Job: carry the front end of a music box drum, and let the assembler set its end play to 0.1 mm or less.

Take the outer face of the drum's acetal end cap as zero and measure forward, away from the drum.

- **Cap:** a 2.0 mm bore, 2.7 mm deep, with a 90 degree countersink 2.6 mm wide at the face. The countersink takes the thrust.
- **Bedplate lug:** plastic, tapped M3 x 0.5, from 2.4 to 8.4 mm.
- **Lock nut:** M3, up to 1.8 mm thick, against the lug's front face.
- **Case wall:** 11.8 mm. It is fitted later; until then a screwdriver reaches in from the front, and must hold the setting while the nut is tightened.

The drum turns at about 5 rpm with under 1 N on the pivot, greased. 100,000 a year.

The part is an M3 threaded shank with a plain pin on its end, a shape that cold heading and thread rolling make quickly and without waste. It is C10C steel, zinc plated.

The pin is 1.94 mm in diameter, for 0.06 mm of play in the cap, and 2.3 mm long, so it reaches nearly through the bore. Its tip has a 0.3 mm chamfer to find the hole. Between pin and thread a 45 degree cone matches the countersink and takes thrust, so no separate shoulder or washer is needed.

End play is set by angle: run the screw in to contact, then back 60 degrees, which is 0.5 / 6 = 0.08 mm.

The shank is 11.2 mm long and ends at least 0.7 mm beyond the nut. The slot there, 0.5 mm wide and 0.9 mm deep, stays open to the screwdriver while the nut is locked, and the end clears the case wall by 0.9 mm.

CAD program (FreeCAD, mm):

```python
"""Pivot screw. Z = 0 is where the pin meets the cone, about 0.3 mm inside the cap's outer face; +Z points into the drum."""

import FreeCAD as App
import Part
from FreeCAD import Vector

LEAD_IN = 0.3
RUNNING_PLAY = 0.06
PIVOT_THREAD = 3
PIVOT_L, PIVOT_PIN_L, PIVOT_EDGE, PIVOT_SLOT, PIVOT_SLOT_L = 11.2, 2.3, 0.3, 0.5, 0.9
PIVOT_BORE = 2
PIVOT_PIN = PIVOT_BORE - RUNNING_PLAY
PIVOT_CONE = (PIVOT_THREAD - PIVOT_PIN) / 2

edge = Part.makeCone(
    PIVOT_THREAD / 2 - PIVOT_EDGE, PIVOT_THREAD / 2, PIVOT_EDGE, Vector(0, 0, -PIVOT_L)
)
thread = Part.makeCylinder(
    PIVOT_THREAD / 2, PIVOT_L - PIVOT_EDGE - PIVOT_CONE, Vector(0, 0, -PIVOT_L + PIVOT_EDGE)
)
# the cone takes the drum's thrust
cone = Part.makeCone(PIVOT_THREAD / 2, PIVOT_PIN / 2, PIVOT_CONE, Vector(0, 0, -PIVOT_CONE))
pin = Part.makeCylinder(PIVOT_PIN / 2, PIVOT_PIN_L - LEAD_IN)
tip = Part.makeCone(
    PIVOT_PIN / 2, PIVOT_PIN / 2 - LEAD_IN, LEAD_IN, Vector(0, 0, PIVOT_PIN_L - LEAD_IN)
)
screw = edge.multiFuse([thread, cone, pin, tip])

slot = Part.makeBox(
    2 * PIVOT_THREAD,
    PIVOT_SLOT,
    PIVOT_SLOT_L,
    Vector(-PIVOT_THREAD, -PIVOT_SLOT / 2, -PIVOT_L),
)

result = screw.cut(slot)
Part.show(result)
```
